Electrical units of a radio-controlled sled need a floor along one side of its steel frame. x runs forward from mid-length and u outboard from the centre line, in mm.

- Supports, all level: rail u 559 to 610; crossmembers 50.8 wide at x -276 and 441; front beam x 864 to 915.
- Passing up through it: a leg, 63.5 × 105 at x 405, u 554; a lug, 50.8 square at x 889.6, u 584.6. Both need 12 mm round them for welding.
- An engine fills the space inboard of u 215.
- M6 screws from above at (-85, 350), (75, 350), (86, 515), (276, 515), (232, 295), (308, 295), (-223, 450), (-133, 450).
- M5 screws at x 508 and 808, each with u 308 and 528; also (748, 356), (748, 440).
- A rigger may step on it: 800 N.
- Outdoors; one a year.

Fourteen screws have to hold from above, with nothing to reach underneath, so the plate itself takes the threads. At 6.35 mm it gives an M6 screw about one diameter of thread.

That thickness also carries a foot. Taken as a plain strip over the 666 mm between crossmembers, 800 N gives 133 N m on 2,265 mm³, or 59 MPa. The rail relieves a foot near it, but one on the open inner edge bends that side harder: if half the width took it all, that would be 118 MPa, half of the 235 MPa at which mild steel yields.

The blank is 1,176 × 337 mm, laser-cut from mild steel so that it can be welded to the frame. It overlaps the rail by 23 mm and the front beam by 21 mm. Its inner edge, at u 245, stays 30 mm clear of the engine's space. One notch passes the leg and a corner notch passes the lug, each with 12 mm for the weld. Corners have a 5 mm radius. The holes are tapped after cutting.

CAD program (CadQuery, mm):

```python
"""Near deck."""

import cadquery as cq

PLATE_3_16 = 4.76
PLATE_1_4 = 6.35
FRAME_L = 1830
FRAME_W = 1220
RAIL_W = 50.8
RAIL_Y, BEAM_X = (FRAME_W - RAIL_W) / 2, (FRAME_L - RAIL_W) / 2
CROSS_XS = (-635, -276, 441)
LUG = 50.8
LEG_X = 405
LEG_T = 63.5
LEG_W = 101.6
LEG_FOOT_Y = FRAME_W / 2 - 56
DECK_T = PLATE_1_4  # one diameter of thread for the M6 screws
DECK_IN = 245
DECK_OUT = 582
DECK_REAR = CROSS_XS[1] - 15
NEAR_DECK_FRONT = 885
CONTROLLER_X = -5
CONTROLLER_Y = 300
HEAT_PLATE_SCREWS = ((-80, 55), (80, 55))
STOP_AT, RECEIVER_AT, DYNAMOTOR_AT = (-178, 450), (181, -535), (465, 160)
FUSE_AT, CHARGE_FUSE_AT, ISOLATOR_AT, CONTACTOR_AT, RESISTOR_AT = (260, 325), (260, 272), (320, 420), (110, 490), (110, 548)
SMALL_FUSE_AT, CONTROL_FUSE_AT, RELAY_AT = (378, 410), (414, 410), (270, -295)
FEET = {"stop": ((-45, 0), (45, 0)), "receiver": ((-95, 20), (95, 20)), "dynamotor": ((15, -72), (15, 72)), "fuse": ((-62, 0), (62, 0)),
        "isolator": ((0, -40), (0, 40)), "contactor": ((-48, 0), (48, 0)), "small fuse": ((0, -36), (0, 36)),
        "resistor": ((-48, 0), (48, 0)), "relay": ((-38, 0), (38, 0))}
CASE_AT = (658, -418)
CASE_SCREWS = [(x, y) for x in (-150, 150) for y in (-110, 110)]
CONVERTER_AT, CONVERTER_FEET = (90, 20), ((0, -42), (0, 42))


def spread(centre, points):
    return [(centre[0] + x, centre[1] + y) for x, y in points]


CONVERTER_SCREWS = spread(CONVERTER_AT, CONVERTER_FEET)


def deck_screws(side):
    """Where the M6 screws of the units on a deck go in."""
    plate = [(CONTROLLER_X + x, side * (CONTROLLER_Y - PLATE_3_16 + y)) for x, y in HEAT_PLATE_SCREWS]
    near = [("receiver", RECEIVER_AT), ("relay", RELAY_AT)]
    far = [("dynamotor", DYNAMOTOR_AT), ("fuse", FUSE_AT), ("fuse", CHARGE_FUSE_AT), ("isolator", ISOLATOR_AT), ("contactor", CONTACTOR_AT), ("resistor", RESISTOR_AT),
           ("small fuse", SMALL_FUSE_AT), ("small fuse", CONTROL_FUSE_AT)]
    units = [*(near if side < 0 else far), ("stop", (STOP_AT[0], side * STOP_AT[1]))]
    return plate + [point for name, centre in units for point in spread(centre, FEET[name])]


def make_near_deck():
    """It lies on the rail, two crossmembers and the front beam, notched for the leg and the corner lug. u is -y here, and the underside is on z = 0."""
    return (
        cq.Workplane("XY")
        .moveTo(DECK_REAR, -DECK_OUT)
        .rect(NEAR_DECK_FRONT - DECK_REAR, DECK_OUT - DECK_IN, centered=False)
        .extrude(DECK_T)
        .moveTo(LEG_X, -LEG_FOOT_Y)
        .rect(LEG_T + 24, LEG_W + 28)
        .cutBlind(DECK_T)
        .moveTo(BEAM_X, -RAIL_Y)
        .rect(LUG + 24, LUG + 24)
        .cutBlind(DECK_T)
        .edges("|Z")
        .fillet(5)
        .pushPoints(deck_screws(-1))
        .circle(6 / 2)
        .cutBlind(DECK_T)
        .pushPoints(spread(CASE_AT, CASE_SCREWS + CONVERTER_SCREWS))
        .circle(5 / 2)
        .cutBlind(DECK_T)
    )


result = make_near_deck()
```
